- This plug closes the bottom of a packed resin bed and gathers liquid from the whole bed to one central outlet. Flow may also run upward.
- Heights are from the bottom plate it lies on, which backs it fully.
- Glass: bore 140 mm, true from 10 mm up; a lead-in below that starts at 7.7 mm.
- A sintered polypropylene mesh, 139.4 × 2 mm, covers its top from 16 to 18 mm. No bead of 45 µm may pass round it.
- The seal to the glass is an O-ring, 133 × 3 mm, as near the bed as possible.
- The flange round it has a 141.6 mm bore above 2 mm and a 146 mm step below. The plug must not slip up into the glass when the column is inverted.
- Outlet: a flat-ended fitting with a 3.2 mm bore, flush with the plate, sealed by an O-ring 4 × 1.5.
- Load: 8 bar on the bed, 12.3 kN.
- Salt buffers, sodium hydroxide, 20% ethanol, 2 to 30 °C.
- 100 a year.

The mesh is polypropylene and must be joined without a gap, so the plug is PP too and the two are fused on a hot plate. PP also stands the caustic and ethanol. The plate backs the whole plug, so 12.3 kN only squeezes it: at 0.8 MPa over its full section, and at up to 2.5 MPa in the ribs and rim under the mesh, which have about 5000 mm² between them. PP yields at about 30 MPa.

Thirteen rings and eight spokes, 1 mm deep, lead the flow to a 12 mm well and a 3.2 mm hole. The last ring ends 2.9 mm from the glass, so little of the bed lacks a channel below it. Ribs of 1.5 mm between the rings carry the mesh. All channels are 3.175 mm wide, for one milling cutter.

The plug is turned to 139.4 mm. Its O-ring groove starts 2.5 mm under the mesh, which keeps the dead slit round the rim short and puts the ring in the true part of the bore. The root of 135.3 mm squeezes the cord by about 20%.

A foot of 145 × 2 mm fits the flange's step and can't pass its bore. A seat of 7 × 1.2 mm in the back takes the outlet's O-ring.

The part in build123d (millimetres):

```python
"""Lower distributor. Plugs the glass, with its O-ring just under the mesh; its foot lets it in one way only.

Drawn upside down: z = 0 is the face under the mesh, and z runs down to the back, which lies on the bottom plate at z = 16.
"""

from build123d import *

BORE = 140
GROOVE_W = 4
PORT_SEAT_H = 1.2
FLOW_D = 3.2
FEED_SEAT_D = 7
MESH_D = 139.4
RIM_T = 2.5
CHANNEL_N, CHANNEL_W, CHANNEL_DEPTH, WELL_D, RING_FIRST, RING_PITCH, RING_N = 8, 3.175, 1, 12, 9.1, 4.7, 13
LOWER_DISTRIBUTOR_T = 16
BOTTOM_ROOT = 135.3
FOOT_D = 145
FOOT_T = 2
CHANNEL_RINGS = [RING_FIRST + k * RING_PITCH for k in range(RING_N)]
CUT = Mode.SUBTRACT


class Round(BasePartObject):
    """A cylinder or ring of diameter d on the z axis, from z0 up to z1."""

    def __init__(self, d, z0, z1, bore=0, mode=Mode.ADD):
        with BuildPart() as p:
            with BuildSketch(Plane.XY.offset(z0)):
                Circle(d / 2)
                if bore:
                    Circle(bore / 2, mode=CUT)
            extrude(amount=z1 - z0)
        super().__init__(p.part, mode=mode)


def channels():
    """Spokes and close rings spread the flow from the middle to the wall, behind the mesh."""
    with BuildSketch() as s:
        for r in reversed(CHANNEL_RINGS):
            Circle(r + CHANNEL_W / 2)
            Circle(r - CHANNEL_W / 2, mode=CUT)
        with PolarLocations(CHANNEL_RINGS[-1] / 2, CHANNEL_N):
            Rectangle(CHANNEL_RINGS[-1], CHANNEL_W)
        Circle(WELL_D / 2)
    return s.sketch


back = LOWER_DISTRIBUTOR_T
with BuildPart() as p:
    Round(MESH_D, 0, back)
    Round(FOOT_D, back - FOOT_T, back)
    Round(BORE, RIM_T, RIM_T + GROOVE_W, BOTTOM_ROOT, CUT)
    with Locations((0, 0, back)):
        CounterBoreHole(FLOW_D / 2, FEED_SEAT_D / 2, PORT_SEAT_H)
    extrude(channels(), CHANNEL_DEPTH, mode=CUT)

result = p.part
```
